- Two C13 outlets side by side, 23.5 mm apart. Datum: front face, centred.
- Each plug needs a groove 30 x 22 mm outside at the mouth and 23 x 15.8 mm inside, two corners cut, round a boss at least 18 mm long. Pins are 4 x 2 mm: two 14 mm apart, earth between them and 4 mm off their line.
- Six spring contacts enter from behind and stand at 19.5 mm depth, tips at 5.5 mm. Each has a clip 5.6 mm wide, with a spine 3.2 mm high. All but the two for earth are live at 230 V.
- A 1.5 mm cover with three 2.6 mm holes, 20.2 mm apart, closes the back at 21.3 mm.
- Carrier: seat 50.5 x 34.5 x 2 mm, window 48.3 x 32.8 mm, widened to 49.5 mm over the middle 10 mm of its height so that barbs can pass, two arms ending at 13 mm depth, 47.9 mm apart and 9 mm wide.
- Push 100 N, pull 50 N; pin friction loads the cover with 50 N.
- 120,000 a year, in moulds with two slides at most.

Insulation decides that flange, cups and bosses are one moulding: there is then no joint between a live contact and the user's side. I use flame-retardant polycarbonate with half a degree of draft.

The groove is 19.8 mm deep, so the boss is long enough, and chamfers of 0.8 and 0.5 mm lead the shroud in. Each boss is hollow from behind, with 1.2 mm walls and two 1.1 mm partitions that part the poles. Its 2 mm front has funnelled slots of 4.8 x 2.5 mm. A rib ends 0.1 mm in front of each contact's spine and stops it when a plug is pulled.

The 50 x 34 mm flange takes the push. A ramped barb on each end wall, 0.7 mm proud, takes the pull; these two undercuts use both slides.

Three 2.4 mm studs pass through the cover and are heat-staked to 4 mm heads. The worst one carries about 29 N, or 6.4 MPa.

The part in FreeCAD (millimetres):

```python
"""Outlet shell. Flange, cups and bosses are one moulding. The contacts go in from behind, and three studs are heat-staked over the cover."""

import math

import FreeCAD as App
import Part
from FreeCAD import Vector

FLANGE_T = 2
FLANGE_R = 0.5
END_PLAY = 0.1
DRAFT, ROOT_R = 0.5, 0.5
LATCH_W = 10
LATCH_DEPTH = 13
BARB = 0.6
BARB_LAND = 1
BARB_L = 5
LATCH_TIP_W = LATCH_W - 1
OUTLET_FLANGE, OUTLET_PITCH = (50, 34), 23.5
CORE, CORE_KEY, CORE_R, CORE_EDGE = (15.8, 23), 4.8, 3, 0.8
CUP, CUP_KEY, CUP_R, KEY_R, MOUTH = (22, 30), 6.8, 4.5, 2, 0.5
POLE_PITCH, EARTH_OFF, PIN_SLOT, FUNNEL = 7, 4, (4.8, 2.5), 0.3
SEAT = 19.5  # depth at which the contacts stand: their tips lie 5.5 behind the face, for reinforced insulation at 250 V
CUP_WALL, CUP_FLOOR, CORE_WALL, CHAMBER_R, PARTITION, RIB_X, PAD_H = 1.2, 1.5, 1.2, 1.4, 1.1, -2.7, 1.8
SHELL_DEPTH = SEAT + PAD_H
CUP_DEPTH = SHELL_DEPTH - CUP_FLOOR
OUTLET_SHELL = (OUTLET_PITCH + CUP[0] + 2 * CUP_WALL, CUP[1] + 2 * CUP_WALL)
OUTLET_X = (-OUTLET_PITCH / 2, OUTLET_PITCH / 2)
POLES = [(EARTH_OFF / 2, POLE_PITCH), (-EARTH_OFF / 2, 0), (EARTH_OFF / 2, -POLE_PITCH)]  # line, earth, neutral
TWIN_POLES = [(at + x, y) for at in OUTLET_X for x, y in POLES]
COVER_T = 1.5
STUD_D, STUD_PITCH, STUD_HEAD = 2.4, 20.2, (4, 1.2)
CLIP_H = 3.2
SLOPE = math.tan(math.radians(DRAFT))


def outline(corners, z, grow=0):
    """A closed wire round corners given as (centre x, centre y, radius, first angle, last angle); a hollow corner has a negative radius."""

    def point(corner, angle):
        x, y, radius = corner[:3]
        a = math.radians(angle)
        return Vector(x + (radius + grow) * math.cos(a), y + (radius + grow) * math.sin(a), z)

    edges = []
    for corner, following in zip(corners, corners[1:] + corners[:1]):
        first, last = corner[3:]
        end, start = point(corner, last), point(following, following[3])
        edges.append(Part.Arc(point(corner, first), point(corner, (first + last) / 2), end).toShape())
        if end.distanceToPoint(start) > 1e-6:
            edges.append(Part.LineSegment(end, start).toShape())
    return Part.Wire(edges)


def drafted(corners, start, end, grow=0):
    """A solid between two heights that narrows by the draft from start to end."""
    narrowed = grow - abs(end - start) * SLOPE
    return Part.makeLoft([outline(corners, start, grow), outline(corners, end, narrowed)], True, True)


def rectangle(size, radius=0, at=(0, 0)):
    """The corners of a rectangle."""
    x, y = size[0] / 2 - radius, size[1] / 2 - radius
    return [
        (at[0] + x, at[1] - y, radius, -90, 0),
        (at[0] + x, at[1] + y, radius, 0, 90),
        (at[0] - x, at[1] + y, radius, 90, 180),
        (at[0] - x, at[1] - y, radius, 180, 270),
    ]


def flange_and_barbs(flange, shell):
    """What holds a socket in its carrier: the flange in front, and a ramped barb on each end wall."""
    wall, catch = shell[0] / 2, -LATCH_DEPTH - END_PLAY
    profile = [
        (wall - BARB, catch),
        (wall - BARB, catch - BARB_L),
        (wall + BARB, catch - BARB_LAND),
        (wall + BARB, catch),
        (wall - BARB, catch),
    ]
    barb = Part.Face(Part.makePolygon([Vector(x, -LATCH_TIP_W / 2, z) for x, z in profile]))
    barb = barb.extrude(Vector(0, LATCH_TIP_W, 0))
    plate = drafted(rectangle(flange, FLANGE_R), -FLANGE_T, 0)
    return [plate, barb, barb.mirror(Vector(0, 0, 0), Vector(1, 0, 0))]


def keyed(size, key, radius, at=0):
    """The C13 outline: two corners cut off on the earth side, two rounded."""
    x, y = size[0] / 2, size[1] / 2
    run = KEY_R * math.tan(math.radians(22.5))
    return [
        (at + x - radius, radius - y, radius, -90, 0),
        (at + x - radius, y - radius, radius, 0, 90),
        (at + key - x + run, y - KEY_R, KEY_R, 90, 135),
        (at + KEY_R - x, y - key - run, KEY_R, 135, 180),
        (at + KEY_R - x, key - y + run, KEY_R, 180, 225),
        (at + key - x + run, KEY_R - y, KEY_R, 225, 270),
    ]


def twin_cups():
    """The outside of both cups, as one body."""
    left = keyed(CUP, CUP_KEY, CUP_R, OUTLET_X[0])
    right = keyed(CUP, CUP_KEY, CUP_R, OUTLET_X[1])

    # rounds the notches between the cups
    hollow = CUP_WALL + ROOT_R
    (ax, ay), (kx, ky) = left[1][:2], right[3][:2]
    reach = CUP_R + hollow
    gap = (ax - kx + ky - ay) / math.sqrt(2) + KEY_R + hollow
    turn = 135 - math.degrees(math.acos(gap / reach))
    nx = ax + reach * math.cos(math.radians(turn))
    ny = ay + reach * math.sin(math.radians(turn))

    corners = right[:3]
    corners += [(nx, ny, -hollow, 135, turn), (ax, ay, CUP_R, turn, 90)]
    corners += left[2:]
    corners += [(ax, -ay, CUP_R, -90, -turn), (nx, -ny, -hollow, -turn, -135)]
    corners += right[5:]
    return drafted(corners, -FLANGE_T, -SHELL_DEPTH, CUP_WALL)


def outlet_room():
    """The two grooves that take the plugs' shrouds, each round its boss."""
    cup = drafted(keyed(CUP, CUP_KEY, CUP_R), 0, -CUP_DEPTH)
    core = drafted(keyed(CORE, CORE_KEY, CORE_R), -CUP_DEPTH, 0)
    groove = cup.cut(core).Solids[0]
    floor = [e for e in groove.Edges if all(abs(v.Z + CUP_DEPTH) < 1e-5 for v in e.Vertexes)]
    groove = groove.makeFillet(ROOT_R, floor)
    return [groove.translated(Vector(x, 0, 0)) for x in OUTLET_X]


def chambers():
    """A boss's three contact chambers; a rib ends over each contact's spine, and holds it when the plug is pulled."""
    room = drafted(keyed(CORE, CORE_KEY, CHAMBER_R + CORE_WALL), -SHELL_DEPTH, -FLANGE_T, -CORE_WALL)
    widening = (SHELL_DEPTH - FLANGE_T) * SLOPE
    walls = []
    for y in (-POLE_PITCH / 2, POLE_PITCH / 2):
        back, front = PARTITION / 2, PARTITION / 2 + widening
        profile = [
            (y - back, -SHELL_DEPTH),
            (y + back, -SHELL_DEPTH),
            (y + front, -FLANGE_T),
            (y - front, -FLANGE_T),
            (y - back, -SHELL_DEPTH),
        ]
        wall = Part.Face(Part.makePolygon([Vector(-CORE[0] / 2, v, z) for v, z in profile]))
        walls.append(wall.extrude(Vector(CORE[0], 0, 0)))
    for x, y in POLES:
        rib = rectangle((CORE[0], PARTITION), at=(x + RIB_X - CORE[0] / 2, y))
        walls.append(drafted(rib, -FLANGE_T, -(SEAT - CLIP_H - END_PLAY), widening))
    return room.cut(walls)


def pin_slot(x, y):
    """The slot for one pin, with its funnel."""
    length, width = PIN_SLOT
    slot = Part.makeBox(length, width, FLANGE_T, Vector(x - length / 2, y - width / 2, -FLANGE_T))
    rims = []
    for grow, z in ((FUNNEL, 0), (0, -FUNNEL)):
        dx, dy = length / 2 + grow, width / 2 + grow
        rims.append(
            Part.makePolygon(
                [
                    Vector(x - dx, y - dy, z),
                    Vector(x + dx, y - dy, z),
                    Vector(x + dx, y + dy, z),
                    Vector(x - dx, y + dy, z),
                    Vector(x - dx, y - dy, z),
                ]
            )
        )
    return [slot, Part.makeLoft(rims, True, True)]


def front_faces(shape):
    """The faces that lie in the front plane."""
    return [f for f in shape.Faces if abs(f.BoundBox.ZMin) < 1e-3]


staked = True

plate, *barbs = flange_and_barbs(OUTLET_FLANGE, OUTLET_SHELL)
shell = plate.fuse([twin_cups()] + barbs).removeSplitter()
shell = shell.cut(outlet_room())

flange = [f for f in front_faces(shell) if len(f.Wires) > 1][0]
mouths = [w for w in flange.Wires if not w.isSame(flange.OuterWire)]
shell = shell.makeChamfer(MOUTH, [e for w in mouths for e in w.Edges])
cores = [f for f in front_faces(shell) if len(f.Wires) == 1]
shell = shell.makeChamfer(CORE_EDGE, [e for f in cores for e in f.Edges])

room = chambers()
for x in OUTLET_X:
    shell = shell.cut(room.translated(Vector(x, 0, 0)))

for x, y in TWIN_POLES:
    for tool in pin_slot(x, y):
        shell = shell.cut(tool)

head_d, head_h = STUD_HEAD if staked else (STUD_D, STUD_HEAD[1] * (STUD_HEAD[0] / STUD_D) ** 2)
for depth, d, height in ((SHELL_DEPTH, STUD_D, COVER_T), (SHELL_DEPTH + COVER_T, head_d, head_h)):
    for x in (-STUD_PITCH, 0, STUD_PITCH):
        shell = shell.fuse(Part.makeCylinder(d / 2, height, Vector(x, 0, -depth - height)))

result = shell.removeSplitter()
Part.show(result)
```
